Wall for a small pressure pot. One pot on each machine holds hardener and another holds flushing solvent, so we need 300 a year.

The pot works at 2 bar of air, with relief at 2.5. It must hold at least 7 litres. A flat disc closes it below and a flat ring above, both welded on. A loose collar with a bore of 180.4 slides over the wall and is welded at the bottom rim on one pot, and 235 above it on the other. A dip tube hangs from the lid and ends 319 below the upper rim. It should draw from within 10 mm of the floor without touching it.

Expect isocyanates, amines and solvents inside, and wiping with solvent outside.

It is a plain cylinder, so I cut a strip of 2 mm 304 sheet by laser, roll it, weld one seam and polish it. Stock tube this wide comes in few sizes and seldom fits a collar this closely. The laser-cut length sets the girth, which holds the diameter within about 0.2, so a 180 shell enters the 180.4 collar.

The height is 325, which puts the floor 6 below the dip tube. With 176 inside, the shell holds 7.9 litres.

Pressure hardly matters to the wall. At 2.5 bar the hoop stress is 0.25 x 88 / 2 = 11 MPa. Two millimetres is for welding to thick discs without burning through, and for knocks. 304 withstands the chemicals with no coating to dissolve.

There are no ports in the wall, so both pots use the same shell.

CAD program (CadQuery, mm):

```python
"""Pot shell."""

import cadquery as cq

SHELL_T = 2
POT = {"d": 180, "h": 325}  # 8 litres of flushing solvent


def shell(tank):
    return (
        cq.Workplane("XY")
        .circle(tank["d"] / 2)
        .circle(tank["d"] / 2 - SHELL_T)
        .extrude(tank["h"])
    )


def make_pot_shell():
    return shell(POT)


result = make_pot_shell()
```
